Chest armour for a 250 mm posable mecha, put on and taken off by the owner with a screwdriver. 150 a year. It should look like silver metal.

- Seats: two flat brass faces on the chest, 28.2 mm apart and level with each other, both facing straight ahead. Each takes an M2 × 5 screw with a 3.5 mm head, which should enter 3 mm.
- The seats' spacing varies a little from kit to kit.
- The plate's centre must lean out from the chest by 38°, point downward and outward, so that it passes over the skirt armour when the trunk bends forward.
- Between the seats the chest bulges forward, so the plate's back must be open there.
- One socket for 5 mm accessory pegs in the middle of the front.
- The surface should show crisp facets and steps.
- Keep it light, as the waist's friction carries it.

Crisp facets under silver paint decide the process: resin printing gives a finer skin than powder, and 150 a year wouldn't pay for a mould.

The plate is U-shaped. A pointed centre hangs between two arms, which rise to the seats. Each arm ends in a flat tab, turned back by 38° so that it lies square on its seat while the plate leans out. The tabs are 2 mm thick, so an M2 × 5 screw enters 3 mm. Their holes are slots, 2.2 mm wide with 1.2 mm of travel outward, for seats that stand too wide apart, and 0.3 mm inward, for seats that stand too close. Without the travel inward there is only the screws' play of 0.1 mm a side, and a kit whose seats are less than 28.0 mm apart can't take the plate. With it the plate suits seats down to 27.4 mm apart, and about 1 mm of wall is left at the tab's inner edge.

The centre is hollowed from behind. Two steps of 0.6 mm run across its front, and the wall thins with them from about 2.1 to 1.5 and 0.9 mm toward the point, which saves weight where it hangs out farthest. The upper rim is cut away for the chest's bulge. A raised boss on the front surrounds the 5 mm socket.

The part in build123d (millimetres):

```python
"""Breastplate, drawn as it lies on its rim: x is the figure's left, y runs toward the arms' tabs and z out of the front.

The middles of its seats lie at (14.1, 23, 1.8) and (-14.1, 23, 1.8). Worn, it is turned by -38 degrees about x, so that the seats face straight ahead.
"""

from math import atan2, cos, degrees, hypot, radians, sin
from build123d import *

def both(half):
    """The span from -half to half."""
    return (-half, half)


def symmetric(half):
    """A whole outline from the half that lies on the plus side of its first coordinate."""
    return half + [(-u, v) for u, v in reversed(half) if u]


def sides(*points):
    """Each point and its mirror image in the first coordinate."""
    return [(way * u, *rest) for u, *rest in points for way in (1, -1)]


def worn(point, on, turn=(0, 0, 0)):
    """A shell's place on its link: turned about a point of its own, which lies on a point of the link."""
    return Pos(on) * Rot(*turn) * Pos(point).inverse()


def on_mounts(faces, way):
    """The seats that flanged inserts give, which stand at these points."""
    return [(Vector(face) + Vector(way) * FLANGE_T, way) for face in faces]


MIDDLE = 20  # the limbs' middle plane above the floor
LEFT, RIGHT = 1, -1
UP, DOWN, OUT, HEADWARD = (0, 0, 1), (0, 0, -1), (1, 0, 0), (0, 1, 0)
M2_HOLE = 2.2
TAPPER_HOLE = 1.8
TAPPER_POCKET = 3.3
FLANGE_T = 0.4
CODPIECE_HOLE, CODPIECE_FACE, CODPIECE_WAY = (2.4, -3.6), 15.1, (0, -1, 2.8)  # the crotch guard's screws, square to the sloping face
WAIST_DEPTH = (-16.5, 12.7)
WAIST_FRONT = 16
WAIST_MOUNT = (7.4, 15.2)
SKIRT_MOUNT = (7.8, 4)
CHEST_FRONT = dict(shield=17, lobe=16, wing=15.3, collar=14.6, horn=13.4)
CHEST_MOUNTS = [(14.1, 59.5), (14.1, 55.2)]
BACK_MOUNT = (3.5, 67.6)
HEAD_DEPTH = (-7, 10.5)
CROWN = [(85.6, 4.6, -7.5, 9), (88.5, 4.3, -7.5, 8.2), (92.5, 3, -6, 5.5), (94.8, 1.9, -3.5, 2.6)]  # y, half width, back, front
HELMET_PILOT = (88.3, 6.9)
HORN_MOUNT, MASK_PILOT = (0, 80.4), (79.75, 9.1)  # on the head's back, and across its face
SHOULDER_TOP = 13.6
HOOD_MOUNTS = [((x, SHOULDER_TOP, 0), HEADWARD) for x in (0.7, 7.3)]
HIP_MOUNTS = [((6.6, 8.1, way * 4.4), (3, 5, way * 4)) for way in (1, -1)]
COVER_X = (3.7, 5.5)
CAP_PILOTS = [(-18.6, -6.4), (-24.4, -5.8)]
CAP_BOSS_X = (COVER_X[0], 8)
THIGH_MOUNTS, THIGH_MOUNT_X = [(-29.5, 6.4), (-36.5, 6.4)], 6.7  # the thigh guard's, in an ear of the cover beside the strut
FOREARM_COVER_X = 7.5
FOREARM_SCREWS = [-11.4, -25.2]
GUARD_PILOT = -6.3
PALM_BACK = 5.4
PALM_MOUNT = (-8.5, 2.75)
KNEE_PILOTS = list(zip(sides((2.4, 4, 12.2)), sides((1, 0, 3))))
SHIN_COVER_X = (4.2, 6)
SHIN_MOUNTS = [(-29.2, 3), (-37.2, 3)]
ANKLE_PILOT = (-7.1, 3)
SHELL_WALL = 1.3
PORT_D = 5
POST_FLOOR = 2
M2_SHELL = dict(hole=M2_HOLE, bore=3.9)  # small pan head M2 x 5 (JIS B 1111, head 3.5), which goes 3 mm into an insert
TAPPER_SHELL = dict(hole=TAPPER_HOLE, bore=TAPPER_POCKET)  # thread-forming 1.6 x 6 (head 3), which goes 4 mm into nylon
FOREARM_SHELL = dict(TAPPER_SHELL, floor=3)  # a thicker floor keeps both points clear of the twist's hub and washers
MASK_HOLE = (6.2, 0.7, 1.5)
HORN_HOLE = (0, -16)
BREAST = [(6.2, [(0, 11.4), (5.6, 12), (10.3, 8), (10.8, 0)]), (-4, [(0, 14), (3.4, 13.6), (9.9, 8.4), (10.7, 0)]),
          (-22, [(0, 7), (2.4, 6.4), (8, 3.4), (8.6, 0)])]
BREAST_PLAN = [(0, 6.1), (10.4, 6.1), (10.2, -4), (9.6, -7, 1.7), (0, -21.6)]
BREAST_STEPS = [[(0, -13), (9.8, -5.4), (12, -5.4), (12, -23), (0, -23)], [(0, -17.4), (8.6, -10.4), (12, -10.4), (12, -23), (0, -23)]]
BREAST_ARM = [(9.6, [(-6.4, 0), (-6, 4), (0.8, 9.6), (19.2, 2.6), (22, 2.6), (22, 0), (17.6, 0), (1.4, 6.8), (-4.4, 2.8), (-4.6, 0)]),
              (20.6, [(-4.2, 0), (-3.8, 3.4), (4.2, 7.6), (19.2, 2.4), (22, 2.4), (22, 0), (17.6, 0), (4.6, 4.9), (-2.2, 2.2), (-2.4, 0)])]
BREAST_ARM_PLAN = [(9.7, -7), (10.3, 0.6, 0.5), (13, 19), (10.8, 20.4), (12.4, 25.3), (18.6, 25.3), (20.4, 22), (19.9, 19), (20, 4), (18.2, -4), (14, -7)]
BREAST_PORT, BREAST_STEP, BREAST_SLOT, BREAST_TAB = (0, -4.5, 14.1), 0.6, (-0.3, 1.2), (14, 7)  # the slot runs inward and outward from its seat's middle
BREAST_BOSS = [(0, -1, 1.3), (3.7, -4.5, 0.5), (0, -9.4)]
ANKLET_HOLE = (5.4, 1.5)  # for a 1.6 x 8 screw on each side
BREAST_SLANT = 38  # the breastplate juts out so far, that its tip passes over the front skirt
WORN = {
    "Helmet": dict(place=worn((0, 4.4, 2.6), (0, *HELMET_PILOT)), seats=list(zip(sides((CROWN[0][1], *HELMET_PILOT)), sides(OUT))), **TAPPER_SHELL),
    "Face mask": dict(place=worn((0, *MASK_HOLE[1:]), (0, *MASK_PILOT))),
    "Horn": dict(place=worn((*HORN_HOLE, 0), (*HORN_MOUNT, HEAD_DEPTH[0] - FLANGE_T), (0, 180, 0)),
                 seats=on_mounts([(*HORN_MOUNT, HEAD_DEPTH[0])], DOWN), **M2_SHELL),
    "Back shell": dict(place=worn((0, 4.4, 0), (0, BACK_MOUNT[1], -MIDDLE), (0, 180, 0)),
                       seats=on_mounts(sides((*BACK_MOUNT, FLANGE_T - MIDDLE)), DOWN), **M2_SHELL),
    "Breastplate": dict(place=worn((0, 23, 1.8), (0, CHEST_MOUNTS[0][1], CHEST_FRONT["wing"] + FLANGE_T), (-BREAST_SLANT, 0, 0)),
                        seats=on_mounts(sides((*CHEST_MOUNTS[0], CHEST_FRONT["wing"])), UP)),
    "Crotch guard": dict(place=worn((0, 3.2, 0), (0, CODPIECE_HOLE[1], CODPIECE_FACE), (degrees(atan2(-CODPIECE_WAY[1], CODPIECE_WAY[2])), 0, 0)),
                         seats=[(at, CODPIECE_WAY) for at in sides((*CODPIECE_HOLE, CODPIECE_FACE))], **TAPPER_SHELL),
    "Front skirt": dict(place=worn((0, 11.9, 0), (0, WAIST_MOUNT[1], WAIST_FRONT)), seats=[(at, UP) for at in sides((*WAIST_MOUNT, WAIST_FRONT))], **M2_SHELL),
    "Rear skirt": dict(place=worn((0, 6.4, 0), (0, SKIRT_MOUNT[1], WAIST_DEPTH[0] - FLANGE_T), (0, 180, 0)),
                       seats=on_mounts(sides((*SKIRT_MOUNT, WAIST_DEPTH[0])), DOWN), **M2_SHELL),
    "Shoulder hood": dict(place=worn((0, -3.3, 24.6), (4, 24.8, 0), (-90, -36, -90)),  # over the shoulder fork, its nose tilted up for the raised arm
                          seats=on_mounts([at for at, _ in HOOD_MOUNTS], HEADWARD), **M2_SHELL),
    "Arm cap": dict(place=worn((-5.4, -1.1, 6.3), (13, -21.6, -6.2), (38, 58, 128)),  # round the upper arm's outer side
                    seats=[((CAP_BOSS_X[1], *at), OUT) for at in CAP_PILOTS], **TAPPER_SHELL),
    "Forearm guard": dict(place=worn((7.5, -4.5, 8.8), (16.4, -15.7, 0), (0, 50, -24)),  # its slot over the standoffs; a 1.6 x 8 replaces the cover's lower screw
                          seats=[((FOREARM_COVER_X, y, 0), OUT) for y in (GUARD_PILOT, FOREARM_SCREWS[1])], **FOREARM_SHELL),
    "Hand guard": dict(place=worn((0, 1.1, 0), (PALM_BACK, PALM_MOUNT[0], 0), (0, 90, 0)),
                       seats=[((PALM_BACK, PALM_MOUNT[0], z), OUT) for z in both(PALM_MOUNT[1])], **TAPPER_SHELL),
    "Hip guard": dict(place=Pos(10.5, 14.6) * Rot(0, 0, 52) * worn((0.9, -1.9, 8.9), (0, 0, 0), (0, 90, -8)),  # flares over the hip fork's corner
                      seats=[seat for at, way in HIP_MOUNTS for seat in on_mounts([at], Vector(way).normalized())], **M2_SHELL),
    "Thigh guard": dict(place=worn((11.6, -1.8, 5.6), (10, -33, 6.4), (0, 43, -10)),  # round the thigh's front and outer side
                        seats=on_mounts([(THIGH_MOUNT_X, *at) for at in THIGH_MOUNTS], OUT), **M2_SHELL),
    "Knee guard": dict(place=worn((0, -0.6, 21.6), (0, 4, 22), (-40, 0, 0)), seats=KNEE_PILOTS, **TAPPER_SHELL),  # on the kneecap, its port ahead
    "Shin guard": dict(place=worn((0, 0, 0), (0, -35.6, 0)),  # alike for both legs, so it has posts in both flanks
                       seats=[seat for side in (LEFT, RIGHT) for seat in on_mounts([(side * SHIN_COVER_X[1], *at) for at in SHIN_MOUNTS], (side, 0, 0))], **M2_SHELL),
    "Ankle guard": dict(place=worn((0, *ANKLET_HOLE), (0, *ANKLE_PILOT), (-90, 0, 0))),
}
PLANES = {"x": Plane.YZ, "y": Plane.ZX, "z": Plane.XY}
ADD, CUT, KEEP = Mode.ADD, Mode.SUBTRACT, Mode.INTERSECT
FAR = 100


def inset(outline, by):
    """The outline with every edge moved inward."""
    turn = 1 if sum(a[0] * b[1] - b[0] * a[1] for a, b in zip(outline, outline[1:] + outline[:1])) > 0 else -1
    moved = []
    for before, point, after in zip(outline[-1:] + outline[:-1], outline, outline[1:] + outline[:1]):
        a, b = (Vector(point) - Vector(before)).normalized(), (Vector(after) - Vector(point)).normalized()
        mitre = Vector(-a.Y - b.Y, a.X + b.X) * (turn * by / (1 + a.dot(b)))
        moved.append((point[0] + mitre.X, point[1] + mitre.Y))
    return moved


def profile(axis, at, outline):
    with BuildSketch(PLANES[axis].offset(at)) as sketch:
        Polygon(*outline, align=None)
    return sketch.sketch


def pull(axis, sketch, span, mode=ADD):
    extrude(sketch, amount=span[1] - span[0], dir=PLANES[axis].z_dir, mode=mode)


def block(box, edge=0, mode=ADD):
    with BuildPart() as body:
        with Locations(tuple((lo + hi) / 2 for lo, hi in box)):
            Box(*(hi - lo for lo, hi in box))
        if edge:
            chamfer(body.edges(), edge)
    add(body.part, mode=mode)


def stud(at, way, d, span, mode=ADD):
    """A cylinder along a slanted axis, with its span counted from the point at."""
    with BuildSketch(Plane(at, z_dir=way).offset(span[0])) as sketch:
        Circle(d / 2)
    extrude(sketch.sketch, amount=span[1] - span[0], dir=way, mode=mode)


def mirrored(piece):
    return mirror(piece, Plane.YZ)


def is_half(points):
    return points[0][0] == 0


def bowed_line(a, b, bow):
    return SagittaArc(a, b, bow) if bow else Line(a, b)


def plan(outline, span=(0, FAR), mode=ADD):
    """An outline with bowed edges, extruded upward; a half outline is mirrored."""
    with BuildSketch(Plane.XY.offset(span[0])) as sketch:
        with BuildLine():
            for a, b in zip(outline, outline[1:] + outline[:1]):
                bowed_line(a[:2], b[:2], sum(a[2:]))
        make_face()
        if is_half(outline):
            mirror(about=Plane.YZ)
    pull("z", sketch.sketch, span, mode)


def hull(rows, bow=0.04, sunk=0, ruled=True):
    """A body lofted through its rows, each facet bowed outward by that part of its width. sunk: so far under the outer skin."""
    with BuildPart() as body:
        for y, points in rows:
            points = [(-x, z) for x, z in points[:0:-1]] + points if is_half(points) else points
            skirt = [(points[-1][0], -3 * SHELL_WALL), (points[0][0], -3 * SHELL_WALL)]
            corners = inset(points + skirt, sunk)
            with BuildSketch(Plane.XZ.offset(-y)):
                with BuildLine():
                    for k, (a, b) in enumerate(zip(corners, corners[1:] + corners[:1])):
                        bowed_line(a, b, bow * hypot(b[0] - a[0], b[1] - a[1]) * (k < len(points) - 1))
                make_face()
        loft(ruled=ruled)
    return body.part


def region(outline, *bodies):
    """What the bodies have in common over an outline."""
    with BuildPart() as part:
        plan(outline)
        for body in bodies:
            add(body, mode=KEEP)
    return part.part


def relief(outline, skin):
    """Cuts the surface down to a lower skin within an outline."""
    with BuildPart() as layer:
        plan(outline)
        add(skin, mode=CUT)
    add(layer.part, mode=CUT)


def tray_room(outline, *skins):
    """Hollows a plate from below, and leaves a rim round it."""
    corners = [point[:2] for point in outline]
    add(region(inset(symmetric(corners) if is_half(outline) else corners, SHELL_WALL), *skins), mode=CUT)


def port(at, way=UP):
    """A 5 mm socket for accessories."""
    stud(at, way, PORT_D, (-5, 3), CUT)


def seat_planes(fixing):
    """A shell's seats, in its own coordinates."""
    return [Plane(fixing["place"].inverse() * Plane(at, z_dir=way).location) for at, way in fixing["seats"]]


seat = Plane(seat_planes(WORN["Breastplate"])[0].origin, OUT, (0, -sin(radians(BREAST_SLANT)), cos(radians(BREAST_SLANT))))
with BuildPart() as arm:
    loft([profile("x", x, side) for x, side in BREAST_ARM], ruled=True)
    with BuildSketch(seat.offset(POST_FLOOR)):
        Rectangle(BREAST_TAB[0], BREAST_TAB[1] - 2)
    extrude(amount=3, mode=CUT)
    with BuildSketch(seat):
        Rectangle(*BREAST_TAB)
    extrude(amount=POST_FLOOR)
    with BuildSketch(seat):
        Rectangle(2 * BREAST_TAB[0], 2 * BREAST_TAB[1])
    extrude(amount=-3, mode=CUT)
    with BuildSketch(seat):
        with Locations((sum(BREAST_SLOT) / 2, 0)):
            SlotCenterToCenter(BREAST_SLOT[1] - BREAST_SLOT[0], M2_HOLE)
    extrude(amount=POST_FLOOR, mode=CUT)
    plan(BREAST_ARM_PLAN, mode=KEEP)
with BuildPart() as plate:
    add(region(BREAST_PLAN, hull(BREAST)))
    for k, step in enumerate(BREAST_STEPS):
        relief(step, hull(BREAST, sunk=BREAST_STEP * (k + 1)))
    plan(BREAST_BOSS, (10, BREAST_PORT[2]))
    add([arm.part, mirrored(arm.part)])
    tray_room(BREAST_PLAN, hull(BREAST, sunk=SHELL_WALL + len(BREAST_STEPS) * BREAST_STEP - 0.3))
    block((both(8), (0, FAR), (0, 8)), mode=CUT)
    port(BREAST_PORT)

result = plate.part
```
